A router measures each tool's length by lowering it onto a probe. Please design the support between that probe and the machine bed.

The seat is the flat top of a steel tube with one M10 thread, 10 deep. All heights count from there. The spindle's nose comes down to 310. The probe is 80 high, has an 80 mm flange and is held by an M20 stud 18 long. Tools as short as 95 mm must reach it, and 200 mm tools must pass over it with the nose raised to 605.

Touching takes only a few newtons, but the probe may not tilt or work loose. Chips fall all around. One per machine, 80 a year.

Height comes first. The shortest tool needs 310 - 80 - 95 = 135 at least; I take 145, so that tools from 85 mm can be measured. The longest, at 605 - 200 = 405, still passes 180 above the probe.

A plain round post of 90 mm gives the probe's flange full support and a broad foot. It is turned from 6061 bar and weighs about 2.4 kg.

Both fastenings share the axis. An M10 screw drops in from above and seats 45 below the top. Its 16 mm head passes the 17.5 mm core of the M20 thread, which is cut 22 deep for the probe's stud. The probe then closes the hole, so no chips lie on the screw. No flange or side screws are needed. The top edge has a 2 mm bevel.

The model, in FreeCAD:

```python
"""Probe post."""

import FreeCAD as App
import Part
from FreeCAD import Vector

CLEAR = {3: 3.4, 4: 4.5, 5: 5.5, 6: 6.6, 8: 9, 10: 11, 12: 13.5}
COUNTERBORE = {6: 11, 8: 15, 10: 17.5}
POST_D = 90
POST_H = 145
POST_BORE = 45
POST_THREAD = 22


def holes(shape, points, d, depth):
    for x, y, z in points:
        shape = shape.cut(Part.makeCylinder(d / 2, depth, Vector(x, y, z - depth)))
    return shape


def counterbores(shape, points, size, sink, depth):
    shape = holes(shape, points, CLEAR[size], depth)
    return holes(shape, points, COUNTERBORE[size], sink)


post = Part.makeCylinder(POST_D / 2, POST_H - 2)
post = post.fuse(Part.makeCone(POST_D / 2, POST_D / 2 - 2, 2, Vector(0, 0, POST_H - 2)))
post = counterbores(post, [(0, 0, POST_H)], 10, POST_BORE, POST_H)
post = holes(post, [(0, 0, POST_H)], 20, POST_THREAD)

result = post.removeSplitter()
Part.show(result)
```
